A lift's ball screw stands in a bought fixed bearing unit above a steel drive plate, and at present its lock nut would run into the belt pulley. We need the piece that goes between unit and plate.

Heights are from the plate's top face. The pulley on the screw has its upper rim 37 mm below it and cannot go lower, because the motor's shaft beside it ends level with the pulley's lower rim. The bearing unit has a barrel of Ø63 that hangs 30 mm below its flange, and the lock nut takes another 20 mm. The flange is 92 mm square, with its corners turned to Ø122, and has four screw holes for M10 on Ø100, at 45° to its flat sides. The plate has matching threads and a Ø65 hole.

The screw loads the unit with up to 7,500 N along its axis. It must stay square to the plate. Quantity: 200 a year.

Without a spacer the lock nut would end 50 mm below the plate's top, 13 mm past the pulley's rim. Raising the unit by 17 mm clears the rim by 4 mm.

The piece is a plain ring, turned from S235 bar. Its outside is Ø122, so it backs the whole flange. The bore is 63.1 mm, which guides the barrel with 0.1 mm of play. Four 11 mm holes on Ø100 let the unit's own screws pass through into the plate, so the ring needs no fixing of its own.

Strength is no issue: 7,500 N on the 4,700 mm² under the flange is 1.6 MPa. Squareness is what counts, and turning gives two parallel faces cheaply. The edges of the outside and the bore are broken by 0.5 mm so that no burr lifts the flange. The four screw holes have the same 0.5 mm, to Ø12, on both faces, because a drill's burr on a sharp edge there would tilt the unit. Zinc plating keeps rust off the seat.

The model, in build123d:

```python
"""Bearing seat. Raises the fixed bearing, so that its lock nut clears the belt."""

import math
from types import SimpleNamespace
from build123d import *

CLEAR = {3: 3.4, 4: 4.5, 5: 5.5, 6: 6.6, 8: 9, 10: 11, 12: 13.5}

LEAD_IN = 0.5  # chamfer on pilots, seats and bores
SLIDE_PLAY = 0.1  # added to the barrel's diameter to give the bore
QUARTERS = (4, 45)  # four screws, on the diagonals
SUPPORT = SimpleNamespace(d=63, side=92, flange_d=122, flange_t=27, body_h=30, pcd=100, journal=25, nut_h=20, seat_h=17)  # FK25


def polar(r, degrees):
    return r * math.cos(math.radians(degrees)), r * math.sin(math.radians(degrees))


def circle_of(pcd, count, start=0.0):
    return [polar(pcd / 2, start + 360 * k / count) for k in range(count)]


def chamfered(points):
    """A closed half section of (r, z) points; a third number breaks that corner."""
    out = []
    for k, point in enumerate(points):
        here = Vector(point[:2])
        ends = [here + (Vector(points[n % len(points)][:2]) - here).normalized() * point[2] for n in (k - 1, k + 1)] if len(point) > 2 else [here]
        out += [(round(p.X, 3), round(p.Y, 3)) for p in ends]
    return out


def revolved(points):
    """The solid that a half section gives about z."""
    with BuildPart() as part:
        with BuildSketch(Plane.XZ):
            Polygon(*chamfered(points), align=None)
        revolve(axis=Axis.Z)
    return part.part


def ring_section(bore, outside, z0, z1, c=LEAD_IN):
    return [(bore / 2, z0, c), (outside / 2, z0, c), (outside / 2, z1, c), (bore / 2, z1, c)]


SUPPORT_SCREWS = circle_of(SUPPORT.pcd, *QUARTERS)


def bearing_seat_section():
    return ring_section(SUPPORT.d + SLIDE_PLAY, SUPPORT.flange_d, 0, SUPPORT.seat_h)


with BuildPart() as seat:
    add(revolved(bearing_seat_section()))
    with Locations(*SUPPORT_SCREWS):
        Hole(CLEAR[10] / 2)
    # Both ends of each screw hole are broken, so that no burr tilts the unit
    chamfer(seat.edges().filter_by(GeomType.CIRCLE).filter_by(lambda e: abs(e.radius - CLEAR[10] / 2) < 0.01), LEAD_IN)

result = seat.part
```
